A window regulator turns its drive rope round four of these, inside a wet car door at -40 to +85 °C. Heights are from the rail's upper face.

- Rope: 1.5 mm steel, on a 40 mm circle at height 5.1, wrapping 146 degrees with up to 500 N in it. Springs in the drive keep it taut.
- Axle: 12.65 mm journal, greased. Its 20 mm head has its underside at 7.8.
- A fixed wall 23 mm from the axis surrounds part of the rim. The rope must not be able to slip out between the two.
- The rope is fitted after the pulley is already captive on its axle.
- 200,000 a year.

The rope's two pulls add to 2 × 500 × sin 73° = 956 N on the bore. Over 12.65 × 7.5 mm that is 10 MPa, which acetal carries at this slow, occasional running on a greased journal. It is injection moulded, with two slides forming the groove.

The rim is 44 mm across, so the gap to the wall is 1.0 mm and a 1.5 mm rope can't pass. That would also keep the rope from being fitted, so the upper flange has a notch 7 mm wide: lay the rope in it, turn the pulley, and the rope winds into the groove. At the notch the gap to the wall is 3.0 mm, so a slack rope could also come out there; the drive's springs prevent that by keeping it taut. The groove opens from a rounded root to 4.4 mm, which releases the slides and leads the rope in.

The back is cored out, leaving 2 mm under the groove and eight ribs, so most walls stay near 2 to 2.5 mm. The exception is the floor of the head's recess, 1.05 mm thick where the core runs under it. Floor and ribs together have 1.05 × 63 + 8 × 1.4 × 5 = 122 mm² there, so the rope's 956 N gives a peak of about 2 × 956 / 122 = 16 MPa, which acetal carries. The hub has 0.15 mm of end play at each face, and a recess in the upper side takes the axle's head.

The model, in CadQuery:

```python
"""Pulley."""

from math import radians, tan
import cadquery as cq

ROPE_D = 1.5
ROPE_R = 20
GROOVE_H = 7
DRAFT = 1
ROOT_R = 0.6
SHEET = 1.9
PULLEY_D, PULLEY_W, PULLEY_BORE, PULLEY_RIBS, HUB_D, GROOVE_W = 44, 8, 13, 8, 18, 4.4
FEED_W, FEED_R = 7, 20  # a notch in the upper flange winds the rope in past the guard
HEAD_D = 20
HEAD_Z = 7.8
END_PLAY = 0.15
WALL = 2
SKIN = 2.5


def slope(run, angle=DRAFT):
    return abs(run) * tan(radians(angle))


def block(x0, x1, y0, y1, z0, z1, draft=DRAFT):
    """A block on a rectangle at z0, narrowing toward z1 (widening, if the draft is negative)."""
    w, l, d = abs(x1 - x0), abs(y1 - y0), slope(z1 - z0, draft)
    return (
        cq.Workplane("XY", origin=((x0 + x1) / 2, (y0 + y1) / 2, z0))
        .rect(w, l)
        .workplane(offset=z1 - z0)
        .rect(w - 2 * d, l - 2 * d)
        .loft(ruled=True)
    )


def turned(*points):
    """The solid of a half section (r, z)."""
    return cq.Workplane("XZ").polyline(points).close().revolve(360, (0, 0, 0), (0, 1, 0))


def ring(r0, r1, z0, z1):
    lean = slope(z1 - z0)
    return turned((r0, z0), (r1, z0), (r1 - lean, z1), (r0 + lean, z1)).edges(">Z").fillet(ROOT_R)


def polar(solid, count):
    """Copies of the solid, evenly spaced about the Z axis."""
    return cq.Workplane("XY").polarArray(0, 0, 360, count).eachpoint(lambda loc: solid.val().moved(loc))


mid, rim, root = GROOVE_H - SHEET, PULLEY_D / 2, ROPE_R - ROPE_D / 2
back, face = mid - PULLEY_W / 2, mid + PULLEY_W / 2

pulley = turned(
    (PULLEY_BORE / 2, END_PLAY),
    (HUB_D / 2, END_PLAY),
    (HUB_D / 2 + 0.1, back),
    (rim, back),
    (rim, mid - GROOVE_W / 2),
    (root, mid - 0.6),
    (root, mid + 0.6),
    (rim, mid + GROOVE_W / 2),
    (rim, face),
    (HEAD_D / 2 + 0.5, face),
    (HEAD_D / 2 + 0.4, HEAD_Z - END_PLAY),
    (PULLEY_BORE / 2, HEAD_Z - END_PLAY),
)
pulley = pulley.edges(cq.selectors.RadiusNthSelector(-2)).fillet(0.8)
pulley = pulley.edges(cq.selectors.RadiusNthSelector(-1)).edges("<Z or >Z").fillet(0.6)

pulley = pulley.cut(ring(HUB_D / 2 + 0.1, root - WALL, back, face - SKIN))  # cored back

rib = block(HUB_D / 2 - 1, root - 1, -0.7, 0.7, face - SKIN, back + 0.5)
groove = block(HEAD_D / 2 + 2, root - 2, -0.4, 0.4, face, face - 0.2)
pulley = pulley.union(polar(rib, PULLEY_RIBS)).cut(polar(groove, PULLEY_RIBS))

pulley = pulley.cut(block(FEED_R, rim + 1, -FEED_W / 2, FEED_W / 2, mid, face + 1, -DRAFT))

result = pulley
```
